A saw's table needs a last section on its right, for wide panels. Positions count from its front left top corner: x to the right, y to the back, z up.

On its left it bolts to the flange of the next table with M8 at y 70, 340 and 740, z -30; the tops must be level. A 40 mm square leg stands against its right side, at x 370, with M8 bolts at y 440, z -17 and -37. A fence bar is held at the front by an M8 screw at x 110, z -34. A wire hose support with an M6 thread stands at x 350, y 785.

A 50 kg panel may lie on it. The next table is 860 mm deep; do not exceed that. Keep it light: the machine is near its mass limit. Yearly need: 300.

All that bolts on, except the hose support, meets a side face, so a shallow tray suits: a flat top with four flanges. I fold it from 2 mm S235. The top alone weighs about 5 kg, where a 12 mm iron plate would weigh about 26.

It is 370 mm wide, to meet the leg, and 810 mm deep, which leaves 25 mm behind the hose support. The flanges are 50 mm deep and take all the 9 mm bolt holes clear of the bends.

The right edge is the hard case, since only the leg carries it. With half the panel, 250 N, spread along it, the longer side bends it with 250 / 810 × 440² / 2 = 30 Nm. The flange alone, less the leg's holes, then sees about 45 MPa.

The flanges stop 5 mm short of each corner, so the bends do not run into each other.

CAD program (FreeCAD, mm):

```python
"""Outer extension."""

import FreeCAD as App
import Part
from FreeCAD import Vector

TABLE_X = (250, 700)
TABLE_Y = (-120, 835)
EXT_W = 370
EXT_H = 50
EXT_T = 2
OUTER_END = 690
SIDE_BOLTS = (-50, 220, 620)
BOLT_Z = -30
EXT_END = TABLE_X[1] + 2 * EXT_W
LEG_Y = 320
LEG_BOLTS = (-17, -37)
SUPPORT_AT = (EXT_END - 20, OUTER_END - 25)
BAR_Z = -34
BAR_MOUNTS = (330, 620, 850, 1180)

X = Vector(1, 0, 0)
Y = Vector(0, 1, 0)
Z = Vector(0, 0, 1)


def rounded_box(w, d, h, r):
    """A box with its two top edges along Y rounded."""
    box = Part.makeBox(w, d, h)
    edges = [
        e
        for e in box.Edges
        if all(abs(v.Z - h) < 1e-6 for v in e.Vertexes)
        and abs(e.Vertexes[0].X - e.Vertexes[1].X) < 1e-6
    ]
    return box.makeFillet(r, edges)


def channel(w, d):
    """A sheet along Y with a flange down each side, its top at Z = 0."""
    outer = rounded_box(w, d, EXT_H, 2 * EXT_T)
    inner = rounded_box(w - 2 * EXT_T, d, EXT_H - EXT_T, EXT_T)
    return outer.cut(inner.translated(Vector(EXT_T, 0, 0))).translated(Vector(0, 0, -EXT_H))


def tray(w, d):
    """A table of sheet with four flanges."""
    corner = 2 * EXT_T + 1
    along_y = channel(w, d - 2 * corner).translated(Vector(0, corner, 0))
    along_x = (
        channel(d, w - 2 * corner)
        .rotated(Vector(0, 0, 0), Z, 90)
        .translated(Vector(w - corner, 0, 0))
    )
    return along_y.fuse(along_x).removeSplitter()


def side_extension(x, end, bolts):
    side_holes = [
        Part.makeCylinder(9 / 2, bolts, Vector(0, y - TABLE_Y[0], BOLT_Z), X)
        for y in SIDE_BOLTS
    ]
    bar_holes = [
        Part.makeCylinder(9 / 2, EXT_T, Vector(m - x, 0, BAR_Z), Y)
        for m in BAR_MOUNTS
        if x < m < x + EXT_W
    ]
    return tray(EXT_W, end - TABLE_Y[0]).cut(side_holes + bar_holes)


leg_holes = [
    Part.makeCylinder(9 / 2, EXT_T, Vector(EXT_W - EXT_T, LEG_Y - TABLE_Y[0], z), X)
    for z in LEG_BOLTS
]
support_hole = Part.makeCylinder(
    6.6 / 2,
    EXT_T,
    Vector(SUPPORT_AT[0] - EXT_END + EXT_W, SUPPORT_AT[1] - TABLE_Y[0], -EXT_T),
)

result = side_extension(EXT_END - EXT_W, OUTER_END, EXT_T).cut(leg_holes + [support_hole])
Part.show(result)
```
